The chains of a conveyor run in a long box guard that is open at each end of the frame. This part closes one end, and fitters take it off when another section is joined on.

Measure from the frame's end plane, the underside of the guard's 3 mm top sheet, and the line midway between two screws:
- The M6 screws come down through the top sheet, 38.1 mm apart and 12.7 mm in from the end. Nobody can hold a nut inside.
- The opening runs from 62 mm on one side to the rail's 5.7 mm web, which starts at 52 mm on the other.
- The guard's floor sheet lies 127 to 130 mm down.
- Chains pass 15 mm below the top sheet.
- The part may stand out 20 mm at most, and leave no gap over 6 mm.
- 400 a year, indoors.

The cap only keeps fingers out, so 2 mm S235 is enough if its edges are turned. I laser cut it, fold it into a shallow pan and powder coat it.

The pan is 119 mm wide and 130 mm high, so it laps the rail's web on one side and the floor sheet below. On the other side it leaves a slit of under 3 mm. Its lips are 15 mm deep and stop 1 mm short of the frame, with the face 16 mm out. The corners are left open, so the four lips fold without meeting.

The top lip runs on as a tongue, 94 mm wide, which slides under the guard's top sheet. Two 8.7 mm holes in it take M6 clinch nuts, so the screws go in from above without a spanner inside. Tongue and nuts together reach 6 mm down, clear of the chains at 15 mm. The nuts' seats are masked from the powder.

CAD program (CadQuery, mm):

```python
"""End cap. A shallow folded pan, its face at y = 0; the top flange runs on as a tongue under the guard's top sheet.

x = 0 is midway between the screws and z = 0 at half the pan's height, so the frame's end plane is y = 16
and the underside of the guard's top sheet is z = 65.
"""

import cadquery as cq

IN = 25.4
CAP_T = 2
CORNER_R = 6
CHAIN_RAIL_H = 130
CAP_W = 119
CAP_H = CHAIN_RAIL_H
CAP_OUT = 16
CAP_TONGUE_W, CAP_TONGUE_L, CAP_GAP = 94, 25, 1
CAP_SCREW_IN, CAP_SCREW_PITCH = 0.5 * IN, 1.5 * IN
CLINCH_HOLE = 8.7


def channel_section(plane, depth, flange, t):
    """A formed channel: its back on the y axis, its toes toward +x."""
    h = depth / 2
    return (
        cq.Workplane(plane)
        .moveTo(flange, h)
        .lineTo(2 * t, h)
        .tangentArcPoint((0, h - 2 * t), relative=False)
        .lineTo(0, -h + 2 * t)
        .tangentArcPoint((2 * t, -h), relative=False)
        .lineTo(flange, -h)
        .lineTo(flange, -h + t)
        .lineTo(2 * t, -h + t)
        .tangentArcPoint((t, -h + 2 * t), relative=False)
        .lineTo(t, h - 2 * t)
        .tangentArcPoint((2 * t, h - t), relative=False)
        .lineTo(flange, h - t)
        .close()
    )


lip, corner = CAP_OUT - CAP_GAP, 2 * CAP_T + 1
part = channel_section("YZ", CAP_H, lip, CAP_T).extrude(CAP_W / 2 - corner, both=True)
sides = channel_section("YX", CAP_W, lip, CAP_T).extrude(CAP_H / 2 - corner, both=True)

tongue = (
    cq.Workplane("XY", origin=(0, lip + CAP_TONGUE_L / 2, CAP_H / 2 - CAP_T))
    .rect(CAP_TONGUE_W, CAP_TONGUE_L)
    .extrude(CAP_T)
    .edges("|Z and >Y")
    .fillet(CORNER_R / 2)
    .faces(">Z")
    .workplane(origin=(0, CAP_OUT + CAP_SCREW_IN, 0))
    .rarray(CAP_SCREW_PITCH, 1, 2, 1)
    .hole(CLINCH_HOLE)
)

result = part.union(sides).union(tongue)
```
